A cable conduit loops round a robot's elbow and needs a fixed end on the elbow's lid. The datum is the point on the lid's flat outer face midway between two M4 threads, which lie 9 mm to its left and right. The conduit arrives parallel to the lid. Its axis is 33 mm out from the lid and 58.5 mm above the datum, and its M32 × 1.5 fitting seats on a face 29 mm to the left. A locknut, 43 mm over its corners, goes behind that face. Below the fitting's level the space in front of the lid belongs to a plug, so keep it free. People grab the loop: reckon with 200 N toward or away from the lid, 80 mm above the screws. It stands in workshop air with some splashing. 300 are needed yearly.

Two faces at right angles are all that this asks for, so it is one piece of 4 mm S235, laser cut, bent once and zinc plated.

The load sets the thickness. At the screws the web is 40 mm wide less two holes of 4.5 mm, so 200 N at 80 mm gives 200 × 80 / (31 × 4² / 6) = 194 MPa. S235 yields at 235. In 3 mm sheet the same sum gives 344 MPa.

The flange that takes the fitting has a hole of 32.5 mm, with 28 mm from its centre to the outer and upper edges, so the locknut bears fully. The bend ends 8 mm from the lid, and the nut's corners come to 11.5 mm, so the nut lies flat.

The flange starts only 28.5 mm above the screws. Below that there is just the flat web, which leaves the plug its space. Outer corners are rounded to 6 mm, since hands get there.

The model, in FreeCAD:

```python
"""Conduit bracket. A web on the elbow's lid, and a flange bent from it that holds the conduit's fitting.

The datum on the lid's face, midway between the two threads, is at (95, 245, 59.5); x points out from the lid, y to the right and z up.
"""

import FreeCAD as App
import Part
from FreeCAD import Vector

M4_CLEAR = 4.5
CONDUIT_THREAD = 32
ELBOW_REAR = 92
LID_SHEET = 3
BRACKET_TAPS = [(236, 59.5), (254, 59.5)]
BRACKET_X, BRACKET_Y, BRACKET_SHEET, BRACKET_WEB, BRACKET_Z = ELBOW_REAR + LID_SHEET, 216, 4, 48, (52, 88, 146)
CONDUIT_AT = (128, 118)
BRACKET_REACH = 156

BRACKET_BEND, BRACKET_CORNER, CONDUIT_HOLE = BRACKET_SHEET, 6, CONDUIT_THREAD + 0.5

low, knee, top = BRACKET_Z
start, outer = BRACKET_SHEET + BRACKET_BEND, BRACKET_Y + BRACKET_WEB

# The bend, a quarter of a ring
centre = Vector(BRACKET_X + start, BRACKET_Y + start, knee)
bend = Part.makeBox(start, start, top - knee, Vector(BRACKET_X, BRACKET_Y, knee))
bend = bend.common(Part.makeCylinder(start, top - knee, centre))
bend = bend.cut(Part.makeCylinder(BRACKET_BEND, top - knee, centre))

# The web and the flange
web = Part.makeBox(BRACKET_SHEET, outer - BRACKET_Y - start, top - low, Vector(BRACKET_X, BRACKET_Y + start, low))
flange = Part.makeBox(BRACKET_REACH - BRACKET_X - start, BRACKET_SHEET, top - knee, Vector(BRACKET_X + start, BRACKET_Y, knee))
bracket = bend.multiFuse([web, flange]).removeSplitter()

# The screws' holes and the conduit's
for y, z in BRACKET_TAPS:
    bracket = bracket.cut(Part.makeCylinder(M4_CLEAR / 2, BRACKET_SHEET + 2, Vector(BRACKET_X - 1, y, z), Vector(1, 0, 0)))
x, z = CONDUIT_AT
bracket = bracket.cut(Part.makeCylinder(CONDUIT_HOLE / 2, BRACKET_SHEET + 2, Vector(x, BRACKET_Y - 1, z), Vector(0, 1, 0)))

# The outer corners, on the short edges through the sheet
corners = [e for e in bracket.Edges if abs(e.Length - BRACKET_SHEET) < 0.001
           and (e.CenterOfMass.x > BRACKET_REACH - 1 or e.CenterOfMass.y > outer - 1 or e.CenterOfMass.z < low + 1)]
bracket = bracket.makeFillet(BRACKET_CORNER, corners)

result = bracket
Part.show(result)
```
